Keep a motor's power leads, which lie in slack loops behind the stator, from touching the spinning rotor.

- Distances run rearward from the end of the stator's core.
- Rotor: the magnets, 40 mm across, end at 0; behind them is a bare 34 mm tube, at up to 3,000 rpm.
- The stator's end turns are potted from 1.5 to 15 mm, leaving a 41.2 mm bore to fix to.
- The rear housing's mouth begins at 59 mm, with a 47 mm bore behind its chamfer. A bearing sits in it from 68 mm.
- The leads, 1.7 mm thick, lie outside, within the case's 68 mm bore.
- The end turns may reach 130 °C; there is live wiring around, and some grease.
- 1,000 a year.

This is a plain tube, so I saw it from rolled glass-phenolic stock. The laminate insulates, bears the heat of the end turns and needs no tooling.

The outside is 41 mm, a bonding fit in the resin's 41.2 mm bore. With a 1 mm wall the inside is 39 mm, which clears the rotor's tube by 2.5 mm all round.

It is 64 mm long and sits from 3 to 67 mm. The front end stays 3 mm behind the magnets, which are wider than its bore. It has 12 mm of length in the resin to hold it. The rear end reaches 8 mm into the housing's mouth and stops 1 mm short of the bearing, which is too narrow for a lead. It has to go that far: the gap around it is 3 mm, so a loop of 1.7 mm lead can slip in. A 59 mm tube would leave 6 mm open before the bearing, where the loop could pass the end and rub on the rotor. Outside it, 13.5 mm remain to the case for the leads.

CAD program (FreeCAD, mm):

```python
"""Lead guard. z = 0 is its front end, 3 mm behind the end of the stator's core; z points to the rear."""

import FreeCAD as App
import Part
from FreeCAD import Vector

GUARD_D = 41
GUARD_T = 1
GUARD_L = 64  # ends 1 mm short of the rear bearing, too narrow for a 1.7 mm lead

bore = GUARD_D - 2 * GUARD_T
outer = GUARD_D
length = GUARD_L

piece = Part.makeCylinder(outer / 2, length).cut(Part.makeCylinder(bore / 2, length))

result = piece
Part.show(result)
```
